A toy robot's right arm turns by hand on the shoulder, holds its pose, and comes off with a firm pull. Datum: the shoulder's axis, at the arm's inner face. The body offers a 12.7 mm collar reaching 2.4 mm out, with two flats 0.3 mm deep where the arm must swing freely. A hollow 8 mm pin follows to 9.2 mm out. Its 5 mm bore is 6.4 mm long and opens to 5.7 mm behind. A wheel stands 20.8 mm out. The hand's socket ends 33 mm forward, 13.4 mm up and 6.6 mm out, pointing 48° upward. It takes a 5.4 mm peg, 6.2 mm long to a bit 3 mm wide that sticks out 0.6 mm, and locks it by a quarter turn. The hand carries 15 g, centred up to 100 mm from the shoulder. Yearly need: 100,000.

Holding 15 g at 100 mm takes only 0.015 N m, so light friction is enough. The shoulder is a drum, open toward the upper arm so that it springs. Two pads inside press about 0.1 mm a side on the collar. Over the flats they stand clear and the arm swings freely.

A split peg of 4.96 mm runs clear in the pin's bore. Beads 0.24 mm high catch behind it, low enough for a hand to pull the arm off.

The arm is one ABS moulding with 1.5 mm walls, open toward the body, so the mould pulls along the shoulder's axis. An elbow 21 mm forward of the shoulder turns the 18 mm forearm up by 48°. The drum is 16 mm deep and clears the wheel by 4.8 mm.

The wrist's bore has pads 0.06 mm tight on each side of the hand's peg. A 3.4 mm slit on the inner side lets its cheeks spring and passes the bit. A slide forms the wrist, and a drawn core forms the peg's bore and slit.

CAD program (CadQuery, mm):

```python
"""Arm right."""

import math
import cadquery as cq

DRAFT = 1.0
RIB_DRAFT = 0.6
PRELOAD = 0.12  # a side: the pads of sprung friction joints are drawn so far into what they press on
LAND = 2.8  # the straight length of a seat that grips; the rest of it is drafted
SHOULDER_X = 27.3
PIN_BORE = 5
PIN_END = 36.5
PIN_SEAT = 6.4
COLLAR_R = 6.35
CATCH, CATCH_L = 0.24, 2
RUNNING = 0.2
DRUM_R, DRUM_L, DRUM_STEP = 8.2, 16, 9.3
UPPER_ARM, FOREARM, ELBOW_ANGLE, ELBOW_R = 21, 18, 48, 6.5
LIMB_X, LIMB_W, WRIST_W, ARM_WALL = 12.6, 11.6, 9.6, 1.5
WRIST_X, WRIST_D, WRIST_L, WRIST_SLIT = 6.6, 5.4, 6, 3.4
WRIST_PINCH = 0.06

YZ = cq.Plane.named("YZ")


def slope(angle):
    return math.tan(math.radians(angle))


def turns(corners):
    """Each corner with its radius, the directions into and out of it, and the angle that the outline turns there."""
    points = [cq.Vector(a, b, 0) for a, b, _ in corners]
    for k, (point, corner) in enumerate(zip(points, corners)):
        into, out = (point - points[k - 1]).normalized(), (points[(k + 1) % len(points)] - point).normalized()
        yield point, corner[2], into, out, math.atan2(into.cross(out).z, into.dot(out))


def inset(corners, by):
    """An anticlockwise outline, moved inward."""
    moved = []
    for point, radius, into, out, turn in turns(corners):
        point = point + cq.Vector(0, 0, 1).cross(into + out) * (by / (1 + into.dot(out)))
        moved.append((point.x, point.y, radius and max(radius - math.copysign(1, turn) * by, 0.3)))
    return moved


def outline(corners, z=0):
    """The wire round corners (x, y, radius)."""
    arcs, lift = [], cq.Vector(0, 0, z)
    for point, radius, into, out, turn in turns(corners):
        reach = radius * math.tan(abs(turn) / 2)
        arcs.append((point - into * reach + lift, into, point + out * reach + lift))
    edges = []
    for before, (start, way, end) in zip(arcs[-1:] + arcs, arcs):
        edges.append(cq.Edge.makeLine(before[2], start))
        if (end - start).Length > 1e-6:
            edges.append(cq.Edge.makeTangentArc(start, way, end))
    return cq.Wire.assembleEdges(edges)


def rectangle(x0, x1, y0, y1, radius=0):
    (x0, x1), (y0, y1) = sorted((x0, x1)), sorted((y0, y1))
    return [(x0, y0, radius), (x1, y0, radius), (x1, y1, radius), (x0, y1, radius)]


def drafted(corners, root, tip, plane=YZ, draft=RIB_DRAFT):
    """A prism along the plane's normal that has the outline at its tip and grows toward its root."""
    ends = [outline(inset(corners, -abs(tip - root) * slope(draft)), root), outline(corners, tip)]
    return cq.Solid.makeLoft([wire.moved(cq.Location(plane)) for wire in ends], True)


def pin(at, d, root, tip, plane=YZ, draft=RIB_DRAFT):
    """A round pin along the plane's normal, d across at its tip."""
    foot, way = plane.toWorldCoords((*at, root)), plane.zDir * math.copysign(1, tip - root)
    length = abs(tip - root)
    if draft:
        return cq.Solid.makeCone(d / 2 + length * slope(draft), d / 2, length, foot, way)
    return cq.Solid.makeCylinder(d / 2, length, foot, way)


def lead_in_peg(at, d, root, tip, plane=YZ, lead=0.4, draft=0):
    """A peg with a chamfered tip."""
    neck = tip - math.copysign(lead, tip - root)
    return cq.Workplane(obj=pin(at, d, root, neck, plane, draft)).union(pin(at, d - 2 * lead, neck, tip, plane, 45))


def countersink(at, d, mouth, way, plane=YZ):
    return pin(at, d, mouth - way * 0.1, mouth + way * 0.3, plane, 35)


def padded(bore, width, plane=YZ):
    """A bore with two flat pads, which are so far apart along the plane's y."""
    return cq.Workplane(obj=bore).intersect(drafted(rectangle(-20, 20, -width / 2, width / 2), -40, 40, plane, 0))


def forearm_plane(along=0):
    """In the arm: z along the forearm from its end, x as the arm's."""
    way = cq.Vector(0, math.cos(math.radians(ELBOW_ANGLE)), math.sin(math.radians(ELBOW_ANGLE)))
    return cq.Plane(cq.Vector(WRIST_X, UPPER_ARM, 0) + way * (FOREARM + along), xDir=(1, 0, 0), normal=way)


def link(start, end, w0, w1, radius=0):
    """The outline of a limb between two points."""
    start, end = cq.Vector(*start, 0), cq.Vector(*end, 0)
    side = cq.Vector(0, 0, 1).cross(end - start).normalized() * 0.5
    return [(p.x, p.y, radius) for p in (start - side * w0, end - side * w1, end + side * w1, start + side * w0)]


def capped(solid, edge):
    """The solid with the edge of its outer face rounded."""
    return cq.Workplane(obj=solid).faces(">X").edges().fillet(edge)


def drum(by, root):
    """A shoulder drum, its skin moved inward."""
    if by:
        return cq.Workplane(obj=pin((0, 0), 2 * (DRUM_R - 0.4 - by), root, DRUM_L - by, draft=DRAFT))
    body = cq.Workplane(obj=pin((0, 0), 2 * DRUM_R - 0.2, root, DRUM_STEP, draft=DRAFT))
    body = body.union(capped(pin((0, 0), 2 * DRUM_R - 0.7, DRUM_STEP, DRUM_L, draft=DRAFT), 1.6))
    for r in (2.4, 5):
        body = body.cut(cq.Solid.makeTorus(r, 0.5, cq.Vector(DRUM_L + 0.15, 0, 0), cq.Vector(1, 0, 0)))
    return body


def peg_core():
    """The bore and the slit of a shoulder's peg."""
    slit = drafted(rectangle(-0.75, 0.75, -4, 4), -20, PIN_END - SHOULDER_X - 0.9)
    return cq.Workplane(obj=pin((0, 0), 2.4, -20, DRUM_L - ARM_WALL)).union(slit)


def shoulder_peg():
    """The split peg inside a drum: it goes through the body's hollow pin, and a bead on each leg catches behind it until a hand pulls the arm off."""
    stop, r = PIN_END - SHOULDER_X + RUNNING / 2, (PIN_BORE - 0.04) / 2
    seat, crest = stop - PIN_SEAT - RUNNING, r + CATCH
    return (
        cq.Workplane("XY")
        .polyline([(seat, 0), (seat, r), (seat - 0.3, crest), (seat - 0.6, crest), (seat - CATCH_L + 0.3, r - 0.3), (seat - CATCH_L + 0.3, 0)])
        .close()
        .revolve(360, (0, 0, 0), (1, 0, 0))
        .intersect(cq.Workplane("XY").box(stop + 1, 8, 3.2).translate(((stop - 1) / 2, 0, 0)))
        .union(lead_in_peg((0, 0), 2 * r, stop, seat - CATCH_L, lead=0.5))
        .union(pin((0, 0), PIN_BORE + 1.8, DRUM_L - 1, stop))
        .cut(peg_core())
    )


def drum_pads():
    """The drum is open toward the upper arm, so it springs: these two pads press on the body's collar."""
    crest = COLLAR_R - PRELOAD + 0.03
    return [drafted(rectangle(-1.5, 1.5, s * crest, s * (crest + 0.9)), DRUM_L - 1, 0) for s in (1, -1)]


def arm_form(by):
    elbow, wrist = (UPPER_ARM, 0), forearm_plane(ARM_WALL - WRIST_L if by else 0).origin
    root = -1 if by else 0
    limbs = [drafted(inset(link((0, 0), elbow, LIMB_W + 1, LIMB_W - 0.6, 1.6), by), root, LIMB_X - by, draft=DRAFT),
             drafted(inset(link(elbow, (wrist.y, wrist.z), LIMB_W - 0.4, WRIST_W + bool(by) * 0.6, 1.6), by), root, LIMB_X - 0.3 - by, draft=DRAFT),
             pin(elbow, 2 * (ELBOW_R - by) - 0.4, root, LIMB_X + 0.7 - by, draft=DRAFT)]
    form = drum(by, root)
    for limb in limbs:
        form = form.union(limb if by else capped(limb, 1.4))
    if not by:
        # The elbow's ringed boss, the forearm's cuff and the upper arm's two bands
        form = form.union(capped(pin(elbow, 7, LIMB_X, LIMB_X + 1.6, draft=3), 0.7))
        form = form.cut(cq.Solid.makeTorus(1.6, 0.5, cq.Vector(LIMB_X + 1.75, *elbow), cq.Vector(1, 0, 0)))
        cuff = [(end.y, end.z) for end in (forearm_plane(along - FOREARM).origin for along in (5, 8.5))]
        form = form.union(capped(drafted(link(*cuff, LIMB_W, LIMB_W - 0.3, 0.9), 0, LIMB_X + 0.2, draft=DRAFT), 0.7))
        for y in (9.6, 12.2):
            band = drafted(rectangle(y, y + 1.4, -LIMB_W / 2 - 0.6, LIMB_W / 2 + 0.6, 0.6), 0, LIMB_X + 0.4)
            form = form.union(capped(band, 0.5))
    return form


def wrist_socket():
    """The wrist's two cheeks spring apart, and each presses on the tool's peg with a pad."""
    wrist, d = forearm_plane(), WRIST_D + 0.1
    land = padded(pin((0, 0), d, LAND - WRIST_L, -WRIST_L - 0.3, wrist, 0), WRIST_D - 2 * WRIST_PINCH, wrist)
    return (
        land.union(pin((0, 0), d, 0, LAND - WRIST_L, wrist, DRAFT))
        .union(countersink((0, 0), d, 0, -1, wrist))
        .union(pin((0, 0), WRIST_D + 2, 30, -RUNNING / 2, wrist, DRAFT))
    )


def wrist_slit():
    """The way of a tool's bit, which also lets the eye spring."""
    ends = [forearm_plane(along).origin for along in (-WRIST_L - 1, 2)]
    return drafted(link(*((p.y, p.z) for p in ends), WRIST_SLIT, WRIST_SLIT), -1, WRIST_X, draft=DRAFT)


arm = arm_form(0).cut(arm_form(ARM_WALL)).cut(wrist_slit()).union(shoulder_peg())
for pad in drum_pads():
    arm = arm.union(pad)

result = arm.cut(wrist_socket())
```
